A flat rotary dial runs in one thin ball bearing on an aluminium housing. This part centres and holds the bearing's steel outer ring and carries the dial's seal. Heights count from the housing's top face, in mm.

- Bearing: 279.4 outside, from -8 to +17.4, in a 286 recess that does not centre it.
- O-ring 280 x 2.5 on the recess floor, squeezed to 1.9.
- Seal: 279.4 outside, 9.5 high, top at 31.5; it runs on the dial's 247.65 rim.
- Housing: eight M8 threads on a 301.6 circle, the first at 22.5°; places for 8 mm dowels at 90° and 270°.
- Before dowelling it must shift 0.3 each way, to set the dial to its cam.
- The bearing is greased from outside.
- A tooling plate covers everything at 33.8.
- Tilting moment 2,000 N m; 20 K of warming.
- Yearly need: 300.

The dial has to be moved toward its cam at assembly, so this ring centres the bearing and the housing does not. Its skirt, 285.4 mm across, has the 0.3 mm of play in the recess, and 9 mm screw holes allow more. Ring and housing are then reamed together for the dowels.

It is aluminium like the housing, in A356. Between the dowels an iron ring would end up 301.6 x 11 x 10⁻⁶ x 20 = 0.07 mm short when warm. Aluminium outgrows the bearing by 279.4 x 10 x 10⁻⁶ x 20 = 0.06 mm, so the seat is made 0.1 mm tight.

The lip stands 0.03 mm lower than the bearing and nips it. Tilt puts 4 x 2,000 / (8 x 0.3016) = 3.3 kN on the worst screw.

At 33 mm high the ring stays 0.8 mm under the tooling, with its screw heads sunk 9 mm. A 2.5 mm way leads grease through the lip.

It is sand cast, because turning it from a solid disc would waste four fifths.

The model, in OpenSCAD:

```openscad
// Retaining ring.

$fn = 96;
RING_FN = 360;
eps = 0.01;

// broken edges, and those of holes
EDGE = 0.5;
MOUTH_EDGE = 0.4;
PITCH = 1;  // M6
CLEAR = 9;  // M8
OUTPUT_BEARING = [228.6, 279.4, 25.4];  // 9 x 11 x 1 in, four-point contact; over 30,000 h under the rated thrust or tilt
OUTPUT_SEAL = [247.65, 279.4, 9.5];
FACE_GLAND_H = 1.9;  // round the output bearing, under the retaining ring's skirt
GREASE_NIPPLE_D = 6;
TOP = 140;
// the output bearing stands on this recess's floor, with room to swing the dial in
WELL_R = 143;
WELL_L = 8;
RING_D = 317.5;
RING_H = 33;
RING_EDGE = 1;
RING_SCREW_R = 150.8;
RING_SCREWS = 8;
RING_SINK = 9;
RING_SINK_D = 14;
RING_SHIFT = 0.3;  // until it is dowelled the ring can shift so far each way, to bring the dial to the cam's centres
SKIRT_R = WELL_R - RING_SHIFT;
SKIRT_L = WELL_L - FACE_GLAND_H;
RING_SEAT_D = OUTPUT_BEARING[1] - 0.1;  // R7, tight until the aluminium is 35 K warmer; it runs about 20 K warm
RING_SEAT_H = OUTPUT_BEARING[2] - WELL_L - 0.03;  // the foot is ground to suit each bearing, so that the lip nips it
RING_LIP_D = 270;  // holds the bearing down
// a way leads through the lip to the output bearing
GREASE_ANGLE = 101;
GREASE_Z = 19.7;
GREASE_WAY_D = 2.5;
// a flat on the rim seats the nipple
NIPPLE_FLAT = 0.3;
NIPPLE_FLAT_Z = 13;
NIPPLE_THREAD_L = 8;
DOWEL_D = 8;
DOWEL_GRIP = 0.03;
SEAL_TOP = 171.5;

r = RING_D / 2;
seat = RING_SEAT_D / 2;
bore = OUTPUT_SEAL[1] / 2;
lip = RING_LIP_D / 2;
seal_seat = SEAL_TOP - OUTPUT_SEAL[2] - TOP;


module circle_of(r, n, start = 0) {
    for (k = [0 : n - 1])
        rotate([0, 0, start + 360 * k / n])
            translate([r, 0, 0])
                children();
}

// A hole that goes down from z = 0.
module drill(d, depth) {
    translate([0, 0, -depth])
        cylinder(d = d, h = depth + eps);
}

// A blind metric thread, drilled three pitches deeper.
module tap(d, depth) {
    drill(d, depth);
    drill(d - PITCH, depth + 3 * PITCH);
}

module break_mouth(d, edge = MOUTH_EDGE) {
    translate([0, 0, -edge])
        cylinder(r1 = d / 2, r2 = d / 2 + edge + eps, h = edge + eps);
}

module screw_hole() {
    drill(CLEAR, RING_H + eps);
    drill(RING_SINK_D, RING_SINK);
    break_mouth(RING_SINK_D);
}

module dowel_hole() {
    drill(DOWEL_D - DOWEL_GRIP, RING_H + eps);
    break_mouth(DOWEL_D - DOWEL_GRIP, EDGE + DOWEL_GRIP / 2);
}

module grease_port() {
    translate([r - NIPPLE_FLAT, -r, NIPPLE_FLAT_Z])
        cube([NIPPLE_FLAT + 1, 2 * r, RING_H]);
    translate([r - NIPPLE_FLAT, 0, GREASE_Z])
        rotate([0, 90, 0]) {
            tap(GREASE_NIPPLE_D, NIPPLE_THREAD_L);
            drill(GREASE_WAY_D, (RING_D - RING_LIP_D) / 2);
        }
}

module ring() {
    difference() {
        rotate_extrude($fn = RING_FN)
            polygon([
                [seat + EDGE, -SKIRT_L],
                [SKIRT_R, -SKIRT_L],
                [SKIRT_R, 0],
                [r - EDGE, 0],
                [r, EDGE],
                [r, RING_H - RING_EDGE],
                [r - RING_EDGE, RING_H],
                [bore + EDGE, RING_H],
                [bore, RING_H - 1],
                [bore, seal_seat],
                [lip, seal_seat],
                [lip, RING_SEAT_H],
                [seat, RING_SEAT_H],
                [seat, EDGE - SKIRT_L]
            ]);
        translate([0, 0, RING_H]) {
            circle_of(RING_SCREW_R, RING_SCREWS, 180 / RING_SCREWS)
                screw_hole();
            circle_of(RING_SCREW_R, 2, 90)
                dowel_hole();
        }
        rotate([0, 0, GREASE_ANGLE])
            grease_port();
    }
}

ring();
```
